- Lid of a vacuum valve body; also carries the stem's bellows and the drive housing.
- Datum: stem axis on the joint face.
- Below: a flange of 89 x 60 mm with a gland of 80 x 37 mm, 8 mm corners, 1.7 mm deep. A 1 mm aluminium wire in it must end 0.7 mm thick when the faces meet.
- Eight M5 cap screws at (±39, ±24) and (±24, ±24), 2.7 kN each. The inner four also pass through the housing's foot.
- Above: a 60 x 60 mm foot with two M3 threads, 8 mm deep, at (0, ±24). It must stay on when the lid is lifted off.
- A bellows ring with a 23.95 mm spigot is welded in from the vacuum side.
- Vacuum below, air above; baked at up to 150 °C.
- Yearly need: 400.

This plate clamps a metal seal, so flatness decides the shape. It is milled from 304L, 8 mm thick, to the flange's outline.

- A spigot, 79.9 x 36.9 mm and 1 mm high, centres the lid with 0.05 mm a side. Its lapped face leaves the wire 1.7 - 1 = 0.7 mm.
- The bellows ring sits in a 24 mm bore. Round it stand a 1 mm weld lip and a moat, 2 mm wide and 2 mm deep, so the weld's pull does not reach the lapped face.
- The four outer screw heads sink 5.5 mm. The 2.5 mm left carries 2,700 N / (π x 8.5 x 2.5 mm²) = 40 MPa in shear.
- Two M3 screws enter from below, sunk 4 mm so that the faces can meet. They hold the housing on when the M5 screws are out.

The model, in FreeCAD:

```python
"""Bonnet."""

import math
import FreeCAD as App
import Part
from FreeCAD import Vector

EDGE = 0.4
PLATE_L = 89
PLATE_W = 60
PLATE_T = 8
PLATE_R = 2
CORNER_SPAN = 78
FOOT_SPAN = 48
BOLT_CLEAR, HEAD_D, HEAD_DEPTH = 5.5, 9, 5.5
BONNET_BORE, WELD_LIP, WELD_MOAT = 24, 1, 2
GLAND_L = 80
GLAND_W = 37
GLAND_R = 8
SPIGOT_H = 1
PLAY = 0.1
SMALL_CLEAR = 3.4
SMALL_HEAD_D = 6
TIE_SUNK = 4


def grid(across, along):
    return [(i * across / 2, j * along / 2) for i, j in ((1, 1), (-1, 1), (-1, -1), (1, -1))]


def ring_of(diameter, count, start=0):
    angles = [math.radians(start + 360 * i / count) for i in range(count)]
    return [(diameter / 2 * math.cos(a), diameter / 2 * math.sin(a)) for a in angles]


CORNER_HOLES, FOOT_HOLES = grid(CORNER_SPAN, FOOT_SPAN), grid(FOOT_SPAN, FOOT_SPAN)
TIE_HOLES = ring_of(FOOT_SPAN, 2, 90)


def rounded_box(length, width, height, radius, z=0):
    """A box centred on the Z axis, with rounded upright edges, that rises from z."""
    box = Part.makeBox(length, width, height, Vector(-length / 2, -width / 2, z))
    upright = [e for e in box.Edges if e.BoundBox.ZLength > height / 2]
    return box.makeFillet(radius, upright)


plate = rounded_box(PLATE_L, PLATE_W, PLATE_T, PLATE_R)
rims = [e for e in plate.Edges if e.BoundBox.ZLength < PLATE_T / 2]
plate = plate.makeChamfer(EDGE, rims)

# the spigot centres the bonnet and presses the seal
spigot = rounded_box(GLAND_L - PLAY, GLAND_W - PLAY, SPIGOT_H, GLAND_R, z=-SPIGOT_H)
bonnet = plate.fuse(spigot).removeSplitter()

bottom = Vector(0, 0, -SPIGOT_H)
cutters = [Part.makeCylinder(BONNET_BORE / 2, PLATE_T + SPIGOT_H, bottom)]

# A moat keeps the pull of the fixed ring's weld from the lapped face
moat = Part.makeCylinder(BONNET_BORE / 2 + WELD_LIP + WELD_MOAT, WELD_MOAT, bottom)
cutters.append(moat.cut(Part.makeCylinder(BONNET_BORE / 2 + WELD_LIP, WELD_MOAT, bottom)))

for x, y in TIE_HOLES:  # two screws keep the housing on when the mechanism is lifted out
    cutters.append(Part.makeCylinder(SMALL_CLEAR / 2, PLATE_T, Vector(x, y, 0)))
    cutters.append(Part.makeCylinder(SMALL_HEAD_D / 2, TIE_SUNK, Vector(x, y, 0)))

for x, y in FOOT_HOLES + CORNER_HOLES:
    cutters.append(Part.makeCylinder(BOLT_CLEAR / 2, PLATE_T, Vector(x, y, 0)))
for x, y in CORNER_HOLES:
    cutters.append(Part.makeCylinder(HEAD_D / 2, HEAD_DEPTH, Vector(x, y, PLATE_T - HEAD_DEPTH)))

for cutter in cutters:
    bonnet = bonnet.cut(cutter)

result = bonnet.removeSplitter()
Part.show(result)
```
